Two of these grip parts between them on a robot's parallel gripper. Each stands on a jaw with four M6 threads, in rows 12 and 40 mm behind the gripping plane and 35 mm apart crosswise. Light parts are held by a bought rubber pad, 32 × 16 mm and 5 mm thick with its steel backing, fixed by one countersunk M4 and centred 54 mm above the jaw. Heavy parts hang in a carrier whose Ø12 cross pin stands out 9 mm from its web; the pin meets the finger 26 mm above the jaw. The gripper closes with 600 N, at most 900, and a brake stop puts up to 1,040 N on the pin, shared by both fingers. With 300 needed a year, expect oily parts.

Pad and pin need one stiff upright on a broad foot, which is milled from 6061-T6 bar without tooling. Hard anodising protects it from the pins.

The foot is 52 × 48 × 16 mm. The upright is 22 mm wide, so the M6 heads beside it keep 1.5 mm of room. At 900 N on the pad, 38 mm above the foot, it bends with 34 Nm; its modulus of 22 × 51² / 6 = 9.5 cm³ keeps that under 4 MPa, with about 5 MPa at the socket below the pad.

The pad lies in a closed pocket 4 mm deep and stands 1 mm proud. The pocket's edges take the sideways load, and the M4 screw only holds the pad in.

Below it, a socket of Ø13 × 11 shuts round the pin with 0.5 mm all round, so heavy parts hang on metal and not on friction. A 1 mm lead-in guides the pin. Shallow panels, 2 mm deep, lighten both sides and leave a rim of 5 to 6 mm.

The part in CadQuery (millimetres):

```python
"""Finger. The face of its pad is x = 0; it stands on its jaw at z = 0."""

import cadquery as cq

M4_PITCH, M6_CLEAR = 0.7, 6.6
FINGER_SIZE, FINGER_BLADE, FINGER_FOOT, FINGER_SCREWS = (52, 48, 74), 22, 16, [(x, y) for x in (12, 40) for y in (-17.5, 17.5)]
FINGER_RIM, FINGER_PANEL_DEPTH = 6, 2
FINGER_SOCKET_D, FINGER_SOCKET_DEPTH, FINGER_SOCKET_Z = 13, 11, 26
FINGER_PAD, PAD_PLATE_T, PAD_PROUD, PAD_Z = (2, 16, 32), 3, 1, 54  # rubber, vulcanised on a steel plate that is screwed into a closed pocket
PAD_SEAT = FINGER_PAD[0] + PAD_PLATE_T
PAD_GAP = 0.1

length, width, height = FINGER_SIZE

foot = (
    cq.Workplane("XY")
    .box(length, width, FINGER_FOOT, centered=(False, True, False))
    .edges("|Z").fillet(2)
)
tip = (
    cq.Workplane("XY", origin=(PAD_PROUD, 0, 0))
    .box(length - PAD_PROUD, FINGER_BLADE, height, centered=(False, True, False))
    .edges("|Z").fillet(2)
)
panel = (
    cq.Workplane("XY", origin=(length / 2, (FINGER_BLADE - FINGER_PANEL_DEPTH) / 2, (FINGER_FOOT + height) / 2))
    .box(length - 2 * FINGER_RIM, FINGER_PANEL_DEPTH, height - FINGER_FOOT - 2 * FINGER_RIM)
    .edges("|Y").fillet(6)
)
pad_pocket = (
    cq.Workplane("ZY", origin=(PAD_SEAT, 0, PAD_Z))
    .rect(FINGER_PAD[2] + 2 * PAD_GAP, FINGER_PAD[1] + 2 * PAD_GAP)
    .extrude(PAD_SEAT)
    .edges("|X").fillet(4 + PAD_GAP)
)

part = (
    foot.union(tip)
    .copyWorkplane(cq.Workplane("XY", origin=(0, 0, FINGER_FOOT)))
    .pushPoints(FINGER_SCREWS)
    .hole(M6_CLEAR, FINGER_FOOT)
    .cut(panel)
    .cut(panel.mirror("XZ"))
    .cut(pad_pocket)
)

# Threads at their major diameter; a blind one ends in its tap drill's hole.
part = (
    part.copyWorkplane(cq.Workplane("ZY", origin=(PAD_SEAT, 0, 0)))
    .pushPoints([(PAD_Z, 0)])
    .hole(4, 9)
    .copyWorkplane(cq.Workplane("ZY", origin=(PAD_SEAT, 0, 0)))
    .pushPoints([(PAD_Z, 0)])
    .hole(4 - M4_PITCH, 11)
)

# The socket has a lead-in chamfer of 1.
result = (
    part.copyWorkplane(cq.Workplane("ZY", origin=(PAD_PROUD, 0, 0)))
    .pushPoints([(FINGER_SOCKET_Z, 0)])
    .cskHole(FINGER_SOCKET_D, FINGER_SOCKET_D + 2, 90, FINGER_SOCKET_DEPTH)
)
```
